A small aircraft carries its battery strapped under a flat metal frame. Something must lie between them. The datum is the centre of the frame's underside, with x to the left and y to the rear.

- The frame is an X with arms on the diagonals, about 7 mm wide at 11 mm from the centre. Between the arms, at the front and rear, its edge lies at y = ±6.8.
- Four steel screw heads, 4 mm across and 0.8 mm high, stand out on a 16 mm square. They must not dent the cell.
- The cell is a soft pouch, 17 mm wide and 7 mm thick, weighing 13 g. It lies along y and is changed after each flight.
- A band of 1 mm cord presses it up with about 4 N. It hooks on at the left and right, at x = ±8.6 and y = ±2.1, and must stay free there.
- The cell must not slide in a crash.
- 3,000 each year.

A pouch cell pressed on bare screw heads could be punctured, so the pad's first task is to bury them. I use 1.5 mm of foam, faced below with moulded hook tape 0.5 mm thick. Over the 0.8 mm heads this leaves 0.7 mm of foam before it compresses, and the tape's solid backing, which spreads their pressure. The upper face is adhesive, and the hooks let the cell be changed.

Plain foam grips the pouch better than anodised metal, but wouldn't hold the cell in a crash. Even at a friction of 1 on both foam and band, 4 N of pressure gives only 8 N of grip, while a stop from 5 m/s within 10 mm pulls the 13 g cell with 16 N. Hence the hook tape. Each cell needs a stick-on loop patch to match, 17 x 22 mm, and I ask the lead engineer to have patches packed with the craft. At about 0.07 N/mm² in shear, the 250 mm² between the cell and the frame hold 17 N, to which the band's friction adds up to 4 N. The cell can still be peeled off, once the band is unhooked on one side.

A rectangle over all four heads would cover the places where the band hooks on. The pad is therefore an X, like the frame. Its arms are 5.5 mm wide and reach 14 mm from the centre, so they cover each head with about 0.7 mm to spare. The sides between the arms stay open for the band.

Two noses, 5 mm wide, run to y = ±10 and keep the frame's edge off the cell's middle. That edge lies at y = ±6.8, so their last 3 mm hang free and carry nothing. The model still has these free ends. The outline is rounded throughout and die cut in one stroke, through foam and tape together.

CAD program (FreeCAD, mm):

```python
"""Battery pad: 1.5 of foam on 0.5 of hook tape. Its lower face, with the hooks, lies at z = 0; its upper face, at z = 2, sticks to the frame's underside."""

import math
import FreeCAD as App
import Part
from FreeCAD import Vector

WAIST_R = 3
BATTERY_PAD_W, BATTERY_PAD_L, BATTERY_PAD_T = 5, 20, 2
PAD_ARM_W, PAD_ARM_L, PAD_NOTCH_R = 5.5, 14, 0.5  # four arms of the pad cover the heads of the stack screws


def battery_pad_corners():
    """The pad's outline as (x, y, radius), anticlockwise: an arm under each of the frame's, and a nose at each end."""
    nose, half = BATTERY_PAD_W / 2, PAD_ARM_W / 2
    turn = App.Rotation(Vector(0, 0, 1), 45)
    waist, tips = half * math.sqrt(2), [turn.multVec(Vector(PAD_ARM_L, side * half, 0)) for side in (-1, 1)]
    quarter = [*((p.x, p.y, half - PAD_NOTCH_R) for p in tips), (nose, nose + waist, PAD_NOTCH_R), (nose, BATTERY_PAD_L / 2, nose - 0.1)]
    rear = [(waist, 0, WAIST_R), *quarter, *((-x, y, r) for x, y, r in reversed(quarter))]
    return rear + [(-x, -y, r) for x, y, r in rear]


def rounded_outline(corners):
    """The closed wire through the corners (x, y, radius), each rounded to its radius."""
    points = [Vector(x, y, 0) for x, y, _ in corners]
    arcs = []
    for i, (_, _, radius) in enumerate(corners):
        corner = points[i]
        back = (points[i - 1] - corner).normalize()
        ahead = (points[(i + 1) % len(points)] - corner).normalize()
        half_angle = back.getAngle(ahead) / 2
        setback = radius / math.tan(half_angle)
        middle = corner + (back + ahead).normalize() * (radius / math.sin(half_angle) - radius)
        arcs.append((corner + back * setback, middle, corner + ahead * setback))

    edges = []
    for i, (start, middle, end) in enumerate(arcs):
        edges.append(Part.Arc(start, middle, end).toShape())
        edges.append(Part.LineSegment(end, arcs[(i + 1) % len(arcs)][0]).toShape())
    return Part.Wire(edges)


corners = battery_pad_corners()
outline = rounded_outline(corners)
pad = Part.Face(outline).extrude(Vector(0, 0, BATTERY_PAD_T))

result = pad
Part.show(result)
```
